The torch carriage of a CNC plasma table tows a plastic cable chain behind its beam, and a part is needed to join the chain's moving end to the carriage's motor mount. From the midpoint between two M5 threads in the mount's flat top, 30 mm apart along the beam, the mount's rear edge lies 24 mm back, a motor's side 32.8 mm to the right, and the chain end's upper face 100 mm up; that end is 73 mm wide, centred 64 mm back, with two M5 clearance holes 44 mm apart across it, 19.4 mm to the left. Allow 20 N for chain and leads, hold an 8 mm cable along the front at 72 mm up and 20 mm to the right, and plan for 500 a year in an unheated workshop.

The chain's end lies 100 mm above the mount and behind its edge, so the part steps up and back: a Z of 3 mm DC01 sheet, laser-cut, bent twice and zinc plated against the damp of an unheated shop.

- **Web:** it stands flush with the mount's rear edge, 3.5 mm clear of the chain's side. The load hangs 41.5 mm from its middle. Across the tie slots, 20 × 41.5 / (54 × 3² / 6) = 10 MPa, which is little for steel.
- **Top:** it reaches over the chain's full width. The screws come up through the chain's end, so the top has two 6.4 mm holes for M5 clinch nuts.
- **Foot:** it lies 40 mm deep on the mount, with two 5.5 mm holes.
- **Width:** 60 mm, which leaves 2.8 mm to the motor.
- **Cable:** two slots in the web, with a bridge between them, take a cable tie.

The model, in FreeCAD:

```python
"""Chain bracket. Stands on the motor mount and takes the chain's moving end under its top.

The midpoint between the mount's two threads lies at (-30, 88, 0); x runs to the right, y back and z up.
"""

import math
import FreeCAD as App
import Part
from FreeCAD import Vector

BOTH = (-1, 1)
CLEAR = {2: 2.4, 3: 3.4, 4: 4.5, 5: 5.5, 6: 6.6, 8: 9, 12: 13}  # clearance holes
CLINCH_HOLE = {4: 5.4, 5: 6.4, 6: 8.7}
BAR_W = 40
PLATE_GAP = 16
GANTRY_Y = -190
POST_T = 20
POST_Y = GANTRY_Y + 35
BEAM_Y = POST_Y + (POST_T + BAR_W) / 2
CHAIN_H = 35
CHAIN_W = 73
CHAIN_IN_H = 25
CHAIN_R = 85
CHAIN_PITCH = 46
CHAIN_Y, CHAIN_Z, CHAIN_BEND_X = BEAM_Y + 101, 1125, -534
LOWER_LINKS, BEND_LINKS, UPPER_LINKS = 17, 7, 6
CHAIN_LINKS = LOWER_LINKS + BEND_LINKS + UPPER_LINKS
CHAIN_END_HOLES = [(48, s * 22) for s in BOTH]
CHAIN_TOP = CHAIN_Z + 2 * CHAIN_R + CHAIN_H
CARRIAGE_X = -130
CARRIAGE_T = 15
CARRIAGE_TOP = 1230
CARRIAGE_Y = BEAM_Y - BAR_W / 2 - PLATE_GAP - CARRIAGE_T
MOUNT_W = 97
TOW_X0, TOW_X1, TOW_T, TOW_SCREWS = -60, 0, 3, ((-45, 88), (-15, 88))  # chain bracket
TOW_TIE_X, TOW_TIE_Z = TOW_X1 - 10, 1302
CHAIN = App.Placement(Vector(CHAIN_BEND_X, CHAIN_Y, CHAIN_Z + CHAIN_H / 2 + CHAIN_R), App.Rotation(Vector(0, 0, 1), 180))


def holes(d, depth, places):
    """Holes that go in against the z axis from each place."""
    return [Part.makeCylinder(d / 2, depth, Vector(x, y, z - depth)) for x, y, z in places]


def rounded(shape, r, middles):
    """The shape with a fillet on the edges that have these middles."""
    edges = [e for e in shape.Edges if any(e.CenterOfMass.distanceToPoint(m) < 0.01 for m in middles)]
    return shape.makeFillet(r, edges)


def tie_slots(x, y, z, depth):
    """Two slots with a bridge between them for a cable tie."""
    slots = []
    for s in BOTH:
        slot = Part.makeBox(6, depth, 3, Vector(x - 3, y - depth, z + s * 5 - 1.5))
        slots.append(slot.makeFillet(1, [e for e in slot.Edges if e.BoundBox.YLength > depth / 2]))
    return slots


def chain_track(along):
    """A point of the pins' U, this far from the middle of its bend."""
    bent = max(-math.pi / 2, min(math.pi / 2, along / CHAIN_R))
    return Vector(CHAIN_R * math.cos(bent) - abs(along - CHAIN_R * bent), 0, CHAIN_R * math.sin(bent))


def chain_pins(roll=0):
    """The pins from the fixed end on, about the centre of the bend, when that has rolled so far."""
    along = [roll - (LOWER_LINKS + BEND_LINKS / 2) * CHAIN_PITCH]
    for _ in range(CHAIN_LINKS):
        step = CHAIN_PITCH
        for _ in range(3):  # each link is a chord
            step += CHAIN_PITCH - (chain_track(along[-1] + step) - chain_track(along[-1])).Length
        along.append(along[-1] + step)
    return [chain_track(a) for a in along]


CHAIN_TOW = CHAIN * App.Placement(chain_pins()[-1], App.Rotation(Vector(0, 1, 0), 180))
TOWING_SCREWS = [CHAIN_TOW.multVec(Vector(x, y, -CHAIN_IN_H / 2)) for x, y in CHAIN_END_HOLES]

back, high, middle = CARRIAGE_T + MOUNT_W, CHAIN_TOP - CARRIAGE_TOP, CHAIN_Y - CARRIAGE_Y
front, end = back - 40, middle + CHAIN_W / 2
section = [
    (front, 0), (back, 0), (back, high), (end, high),
    (end, high + TOW_T), (back - TOW_T, high + TOW_T), (back - TOW_T, TOW_T), (front, TOW_T),
]
outline = Part.makePolygon([Vector(TOW_X0, y, z) for y, z in section + section[:1]])
bracket = Part.Face(outline).extrude(Vector(TOW_X1 - TOW_X0, 0, 0))

mid_x = (TOW_X0 + TOW_X1) / 2
inner = [Vector(mid_x, back - TOW_T, TOW_T), Vector(mid_x, back, high)]
outer = [Vector(mid_x, back, 0), Vector(mid_x, back - TOW_T, high + TOW_T)]
bracket = rounded(bracket, TOW_T, inner)
bracket = rounded(bracket, 2 * TOW_T, outer)

cuts = holes(CLEAR[5], TOW_T, [(x, y, TOW_T) for x, y in TOW_SCREWS])
cuts += holes(CLINCH_HOLE[5], TOW_T, [(p.x - CARRIAGE_X, p.y - CARRIAGE_Y, high + TOW_T) for p in TOWING_SCREWS])
cuts += tie_slots(TOW_TIE_X, back, TOW_TIE_Z - CARRIAGE_TOP, TOW_T)

result = bracket.cut(cuts).removeSplitter()
Part.show(result)
```
